A motor shaft of 19 mm drives a wafer rotor through a keyed hub, and the hub's front end lies in the wet chamber. The part wanted here pulls the hub back against the shaft's shoulder and keeps deionised water out of its bore, at up to 3,200 rpm. From the common axis, the hub's front face is flat out to a radius of 16.5 mm, and its keyway, 6 mm wide, breaks through that face up to a radius of 12.3 mm; the shaft ends 10.7 mm behind the face, with an M6 thread in its centre. The rotor's 34 mm bore must pass over the part when the rotor is changed. Annual need: 300.

The cap has to clamp and seal at once, inside a 34 mm bore. A turned disc of 316L does both, and electropolishing suits its wet front.

It is 33 mm across, so the rotor passes with 0.5 mm all round, and 5 mm thick. A chamfer on the front edge leads the rotor on.

The keyway decides where the seal goes. Its corners reach sqrt(12.3² + 3²) = 12.7 mm from the axis, so the groove starts at 13 mm and ends at 15. That leaves a land outside it on the hub's face. The groove is 1.2 mm deep and squeezes a 1.5 mm O-ring by a fifth when the cap sits metal to metal.

One M6 countersunk screw in the centre draws everything together. Its head lies in the cap, and a sealing ring under it closes the only other way in.

The part in FreeCAD (millimetres):

```python
"""Shaft cap. Draws the hub onto the shaft's shoulder, and seals its bore."""

import FreeCAD as App
import Part
from FreeCAD import Vector

Z = Vector(0, 0, 1)

ROTOR_PILOT = 34
CAP_T = 5
CAP_GROOVE = (13, 15)
CAP_GROOVE_DEPTH = 1.2


def turned(profile):
    """Revolves a closed profile of (radius, z) about z."""
    points = [Vector(r, 0, z) for r, z in profile]
    face = Part.Face(Part.makePolygon(points + points[:1]))
    return face.revolve(Vector(0, 0, 0), Z, 360)


def groove(radii, heights):
    return turned([(radii[0], heights[0]), (radii[1], heights[0]), (radii[1], heights[1]), (radii[0], heights[1])])


def countersink(screw, point, along):
    """Seat for an ISO 10642 head."""
    return Part.makeCone(1.12 * screw, screw / 2, 0.62 * screw, point, along)


radius = ROTOR_PILOT / 2 - 0.5
part = turned([(3.3, 0), (radius, 0), (radius, CAP_T - 1.5), (radius - 0.8, CAP_T), (3.3, CAP_T)])
part = part.cut(groove(CAP_GROOVE, (0, CAP_GROOVE_DEPTH)))
part = part.cut(countersink(6, Vector(0, 0, CAP_T), -Z))

result = part
Part.show(result)
```
